Inside the cheek of a robot's wrist, this shaft drives the last gear of the tilt joint. Zero is the outer face of the inner bearing.

| Neighbour | Interface |
|---|---|
| Two ball bearings, 12 × 28 × 7 | at 0–7 and 34–41 mm; outer rings stand still |
| Output wheel | 78 teeth, module 1.25, 20°, 62.5 mm away; teeth at 7.7–22.7 mm |
| Driving wheel | 15.00 mm bore, 10.1 mm long, hub at least 24 mm across, keyway for a 4 mm key; runs at 23.3–33.4 mm |

The joint gives 52 N m rated and 110 N m peak, both ways. The output wheel is split, and its springs add a constant 28.5 N m between the flanks. The shaft runs in grease, and for service it must lift out once the cover with the outer bearing is off. A thousand are needed each year.

At the output teeth the peak force is (110 + 28.5) / 0.04875 = 2,840 N, so this is a hard-worked pinion. It has 2 × 62.5 / 1.25 − 78 = 22 teeth, and is one piece with its shaft, so that the torque crosses only one joint. The material is 16MnCr5, turned, hobbed and case-hardened, with ground seats.

The teeth run from 7.5 to 23.3 mm, over the full width of the split wheel. Their tips are 30 mm across, wider than the bearing's 28 mm outer ring. A collar of 15 mm, half a millimetre long, therefore meets the inner ring and holds the teeth off the still one.

The driving wheel presses on from the other end, up to the teeth. Its seat is 15.03 mm. With a 24 mm hub that gives about 130 MPa, which at a friction of 0.12 holds some 45 N m. The shaft carries 110 × 22 / 78 = 31 N m. An 8 mm key guards against creep.

The 12 mm journals are a push fit, with 0.3 mm of end float.

The part in build123d (millimetres):

```python
"""J5 second shaft."""

import math
from collections import namedtuple
from build123d import *

CUT = Mode.SUBTRACT
FRONT = (1, 0, 0)
FAR = (0, 1, 0)
UP = (0, 0, 1)


def spot(origin, z, x=None):
    """A place whose z axis points along z."""
    return Location(Plane(origin, x or (FAR if z[0] else FRONT), z))


def polar(radius, angle, centre=(0, 0)):
    return centre[0] + radius * math.cos(math.radians(angle)), centre[1] + radius * math.sin(math.radians(angle))


FLOOR = Location()
LEAD_IN = 0.5
TIGHT = 0.03
END_FLOAT = 0.3
CHEEK_FLOOR = 50
CHEEK_RIM = 81
CHEEK_SPIGOT = 4
KEYS = {6: (28, 3.5), 5: (16, 3), 4: (8, 2.5), 3: (14, 1.8)}  # DIN 6885 width: length, depth in the shaft
Ring = namedtuple("Ring", "bore outside wide")
BEARINGS = {"6813": Ring(65, 85, 10), "6809": Ring(45, 58, 7), "6810": Ring(50, 65, 7), "6816": Ring(80, 100, 10), "6907": Ring(35, 55, 10), "16001": Ring(12, 28, 7)}
B6813, B6809, B6810, B6816, B6907, B16001 = BEARINGS.values()
BACKLASH = 0.05
Gear = namedtuple("Gear", "module teeth backlash", defaults=[BACKLASH])
J5_PINIONS = [Gear(1, 18), Gear(1, 18), Gear(1.25, 22)]
WHEEL_WIDE = 9
WHEEL_BORE = 15
Layshaft = namedtuple("Layshaft", "gear length start end wheel")  # its teeth run from start to end; the wheel before it begins at wheel
J5_SPAN = CHEEK_RIM - CHEEK_SPIGOT - CHEEK_FLOOR + 2 * B16001.wide
J5_SHAFTS = [Layshaft(J5_PINIONS[1], J5_SPAN, 22.5, 33, 13.5), Layshaft(J5_PINIONS[2], J5_SPAN, 7.5, 23.3, 23.3)]


def plane_across(axis, low, high):
    return {"x": Plane.YZ.offset(low), "y": Plane.XZ.offset(-high), "z": Plane.XY.offset(low)}[axis]


def outline(points):
    """A sketch through (u, v) corners; a third number rounds that corner."""
    flat = [p[:2] for p in points]
    clockwise = sum(a[0] * b[1] - a[1] * b[0] for a, b in zip(flat, flat[1:] + flat[:1])) < 0
    with BuildSketch() as s:
        Polygon(*(flat[::-1] if clockwise else flat), align=None)
        for p in points:
            if len(p) > 2 and p[2]:
                fillet(s.vertices().sort_by_distance((*p[:2], 0))[0], p[2])
    return s.sketch


def prism(axis, shape, low, high, mode=Mode.ADD, taper=0):
    """Extrudes a sketch or an outline along an axis."""
    plane = plane_across(axis, low, high)
    return extrude(plane * (outline(shape) if isinstance(shape, list) else shape), high - low, dir=plane.z_dir, taper=taper, mode=mode)


def spun(profile, mode=Mode.ADD, at=FLOOR):
    """Revolves (radius, z) corners about the z axis of a place."""
    return revolve(at * (Plane.XZ * outline(profile)), at.z_axis, mode=mode)


def stepped(outer, inner=()):
    """A turned profile from (diameter, from, to) steps outside and inside, with a lead-in on each exposed corner; a fourth number gives another."""
    def side(steps, out):
        points = []
        for k, (d, z0, z1, *edge) in enumerate(steps):
            c, r = edge[0] if edge else LEAD_IN, d / 2
            free = [c and (not 0 <= j < len(steps) or out * (d - steps[j][0]) > 2.5 * c) for j in (k - 1, k + 1)]
            points += [(r - out * c, z0), (r, z0 + c)] if free[0] else [(r, z0)]
            points += [(r, z1 - c), (r - out * c, z1)] if free[1] else [(r, z1)]
        return points
    return side(outer, 1) + (side(inner, -1)[::-1] if inner else [(0, outer[-1][2]), (0, outer[0][1])])


def tip(gear):
    return gear.module * (gear.teeth + 2)


def cut_teeth(gear, low, high):
    """Involute tooth gaps, 20 degrees, with a tooth on +x."""
    pitch_r = gear.module * gear.teeth / 2
    base_r, root_r, out_r = pitch_r * math.cos(math.radians(20)), pitch_r - 1.25 * gear.module, pitch_r + 1.1 * gear.module
    involute = lambda r: math.tan(math.acos(min(base_r / r, 1))) - math.acos(min(base_r / r, 1))
    half_gap = lambda r: 90 / gear.teeth + math.degrees(gear.backlash / 2 / pitch_r + involute(r) - involute(pitch_r))
    start_r = max(base_r, root_r)
    edges, pitch = [], 360 / gear.teeth
    for k in range(gear.teeth):
        gap = (k + 0.5) * pitch
        flank = lambda r, side: polar(r, gap + side * half_gap(r))
        for side in (-1, 1):
            edges.append(Edge.make_three_point_arc(*[flank(r, side) for r in (start_r, (start_r + out_r) / 2, out_r)]))
            if start_r > root_r:
                edges.append(Edge.make_line(flank(root_r, side), flank(start_r, side)))
        edges += [Edge.make_line(flank(root_r, -1), flank(root_r, 1)), Edge.make_line(flank(out_r, 1), polar(out_r, gap + pitch - half_gap(out_r)))]
    prism("z", Face(Wire.make_circle(out_r + 0.2), [Wire(edges)]), low, high, CUT)


def key_place(shaft, key, z):
    return spot((shaft / 2 - KEYS[key][1], 0, z), FRONT, UP)


def key_slot(key, at=FLOOR, mode=Mode.ADD):
    with BuildSketch(Plane(at)) as s:
        SlotOverall(KEYS[key][0], key)
    extrude(s.sketch, key, mode=mode)


def layshaft_profile(s):
    b, top = B16001, s.length - END_FLOAT - B16001.wide
    before, after = (WHEEL_BORE + TIGHT, WHEEL_BORE) if s.wheel < s.start else (WHEEL_BORE, WHEEL_BORE + TIGHT)
    return stepped([(b.bore, 0, b.wide), (before, b.wide, s.start, 0.3), (tip(s.gear), s.start, s.end, 0), (after, s.end, top, 0.3), (b.bore, top, top + b.wide)])


def layshaft_key(s):
    """The wheel's press fit carries the torque; this short key keeps it from creeping."""
    return key_place(WHEEL_BORE, 4, s.wheel + WHEEL_WIDE / 2)


s = J5_SHAFTS[1]

with BuildPart() as p:
    spun(layshaft_profile(s))
    key_slot(4, layshaft_key(s), CUT)
    cut_teeth(s.gear, s.start, s.end)

result = p.part
```
